A walking robot's hip swings sideways in a round cradle. A drive holds the cradle at the back, and this part carries its front bearing on the pelvis. Measure everything backward from the front face of the pelvis plate. The plate is 10 mm thick, with a 53 mm H7 bore in a ring 78 mm across. The bearing is 50 x 65 x 7 mm and lies from 12 to 19 mm, in a cradle whose front face is also at 12 mm and which turns from -20° to 35°. The cradle is open 61 mm wide behind the bearing, but another drive starts at 26 mm. The drive at the back fixes the cradle's position along the axis, so the bearing must end up without end load. A hard landing at full hip torque puts 3.4 kN across the bearing. We need 200 a year, for dry indoor use.

The bearing's 50 mm bore and the plate's 53 mm bore settle most of this part, so I make it as one stepped piece, turned from 7075 bar and then drilled. A 52.96 mm pilot fills the plate and runs on to 12 mm, where its end is the shoulder for the bearing's inner ring. The journal is 50.01 mm for a light press fit and ends at 19.5 mm, well short of the drive behind.

Strength is no issue. 3.4 kN acts 3.5 mm from the shoulder, which is 12 N·m on a 50/42 mm tube, or about 2 MPa. So I bore it out to 42 mm and leave a 4 mm front wall with eight 4.5 mm holes.

The 74 mm flange lies on the plate with twelve M4 screws, and the pilot takes the side load off them. The piece goes in from the front, and the bearing is pressed on from behind, since it can't pass the plate's bore. The outer ring then slides into the cradle with retaining compound and sets where the drive puts it.

CAD program (CadQuery, mm):

```python
"""Hip trunnion. Z = 0 is the front face of the pelvis plate and Z points forward, so what lies behind that face has negative z."""

import cadquery as cq

PLAY = 0.04  # of a pilot in its bore
JOURNAL = 0.01  # of a bearing on its journal, k5
HIP_BEARING = (50, 65, 7)
TRUNNION_D = 53


def trunnion_blank():
    """Its bearing is pressed on up to the shoulder; it slides into the cradle with retaining compound, and sets where the drive locates the hip."""
    flange = cq.Workplane("XY").circle(74 / 2).extrude(6).faces(">Z").edges().chamfer(0.8)
    pilot = cq.Workplane("XY").circle((TRUNNION_D - PLAY) / 2).extrude(-12).faces("<Z").edges().chamfer(0.4)
    journal = cq.Workplane("XY", origin=(0, 0, -12)).circle((HIP_BEARING[0] + JOURNAL) / 2).extrude(-7.5)
    bore = cq.Workplane("XY", origin=(0, 0, -19.5)).circle(42 / 2).extrude(21.5)
    return flange.union(pilot).union(journal).cut(bore).faces("<Z").edges().chamfer(0.5)


trunnion = (
    trunnion_blank()
    .faces(">Z")
    .workplane(origin=(0, 0, 0))
    .polarArray(62 / 2, 15, 360, 12)
    .cboreHole(4.5, 7.8, 3)
    .faces(">Z")
    .workplane(origin=(0, 0, 0))
    .polarArray(32 / 2, 0, 360, 8)
    .hole(4.5)
)

result = trunnion
```
